- Floor of a spraying quadcopter's box body. Datum: its centre, x right as seen from the front, y rearward. All screws are M3 unless stated.
- Arms on the four diagonals: screws 180, 201 and 221.5 mm out, 21 mm either side. Arm root blocks are 50 mm wide there and end 226 mm out.
- Leg sockets below: screws at x = ±146.3 ±18, y = ±72 ±8. The same screws hold two leg braces on top of the plate, aluminium channels 25 mm wide and 338 mm long in x, which carry the legs' bending across the body.
- On each side: spacers 149 mm out, ±43 along; wall posts 169 mm out, ±90 along. Wall faces stand at 173.5 mm.
- Circuit board: screws at (±30, ±30). Pump regulator, 34 x 60 mm, at (108, 0) on a 1 mm adhesive pad.
- Battery inlet, 38 x 18 mm with 2 mm corners, at (0, 130); screws 48 mm apart in x.
- Pump socket, 13 mm round, at (70, 140).
- Full thrust pulls each arm's outermost screw pair outward with 1.4 kN in the plate's plane.
- Rain and spray get into the body.
- 400 a year.

The plate is mostly a hole pattern under in-plane load, so I cut it flat by laser from 1.5 mm 7075-T6 and anodise it. No bends are needed.

The outermost arm screws set the thickness. Each takes 700 N, which is 700 / (3 x 1.5) = 155 MPa in bearing, well within this alloy.

The outline follows the walls at 174 mm from the centre and flares at the corners to 52 mm wide flats, 227 mm out. That leaves 5.5 mm from the outermost screw centres to the edge.

Screw holes are 3.4 mm, so that many separately made parts line up. The inlet opening has 0.2 mm of play all round and the pump socket's hole 0.1 mm.

Water that gets in must get out, so four 5 mm drains sit at (±24, ±160), far from the circuit board. Water between the two leg braces reaches them only through the 3 mm gaps between the braces' ends and the walls. The circuit board stands 8 mm above the plate there, but the pump regulator only 1 mm. The plate as drawn therefore drains too poorly between the braces: it must get four more 5 mm drains, at (±160, ±24).

CAD program (CadQuery, mm):

```python
"""Bottom plate."""

from math import cos, radians, sin, tan
import cadquery as cq

CLEAR = {3: 3.4, 4: 4.5, 5: 5.5}
BODY_Z = 434
PLATE = 1.5
BODY_HALF, FLARE_FROM = 174, 120
CORNER_R, CORNER_HALF = 227, 26
SPACER_AT = (43, 149)
WALL = 1.5
WALL_OUT = 173.5
POST = 6
POST_AT = 90
POST_IN = WALL_OUT - WALL - POST / 2
DRAIN_AT, DRAIN_D = (24, 160), 5
STACK_PITCH = 60
INLET_AT = (0, 130)
INLET_BODY = (38, 18)
INLET_SCREWS = 48
PUMP_SOCKET_AT = (70, 140)
PUMP_SOCKET_D = 13
ARM_ANGLES = (225, 315, 45, 135)
ROW_R, ROW_HALF = (221.5, 201, 180), 21  # the root block's screws, then those of the two tube clamps
SKID_X = 297
FOAM_D = 40
SKID_Z = FOAM_D / 2
LEG_Y = 72
LEG_TILT = 20
LEG_FOOT_SCREWS = (18, 8)


def turned(x, y, angle):
    """The point (x, y) turned about the origin."""
    a = radians(angle)
    return x * cos(a) - y * sin(a), x * sin(a) + y * cos(a)


def eight(x, y):
    """A point and its mirror image, on each of the four sides."""
    return [turned(s * x, y, a) for a in (0, 90, 180, 270) for s in (1, -1)]


def four(x, y):
    return [(x, y), (-x, y), (-x, -y), (x, -y)]


def arm_rows(rows):
    return [turned(r, s * ROW_HALF, a) for a in ARM_ANGLES for r in rows for s in (1, -1)]


def leg_x(z):
    return SKID_X - (z - SKID_Z) * tan(radians(LEG_TILT))


def body_outline():
    corner = [(BODY_HALF, FLARE_FROM), turned(CORNER_R, -CORNER_HALF, 45), turned(CORNER_R, CORNER_HALF, 45), (FLARE_FROM, BODY_HALF)]
    return [turned(x, y, a) for a in (0, 90, 180, 270) for x, y in corner]


LEG_FEET = [(x + u, y + v) for x, y in four(leg_x(BODY_Z), LEG_Y) for u, v in four(*LEG_FOOT_SCREWS)]
STACK = four(STACK_PITCH / 2, STACK_PITCH / 2)
INLET_HOLES = [(INLET_AT[0] + s * INLET_SCREWS / 2, INLET_AT[1]) for s in (1, -1)]

inlet = (
    cq.Workplane("XY")
    .center(*INLET_AT)
    .rect(INLET_BODY[0] + 0.4, INLET_BODY[1] + 0.4)
    .extrude(PLATE)
    .edges("|Z")
    .fillet(2)
)

result = (
    cq.Workplane("XY")
    .polyline(body_outline())
    .close()
    .extrude(PLATE)
    .edges("|Z")
    .fillet(3)
    .faces(">Z")
    .workplane()
    .pushPoints([*arm_rows(ROW_R), *eight(*SPACER_AT), *eight(POST_AT, POST_IN), *LEG_FEET, *STACK, *INLET_HOLES])
    .hole(CLEAR[3])
    .pushPoints([PUMP_SOCKET_AT])
    .hole(PUMP_SOCKET_D + 0.2)
    .pushPoints(four(*DRAIN_AT))  # drains, far from the board
    .hole(DRAIN_D)
    .cut(inlet)
)
```
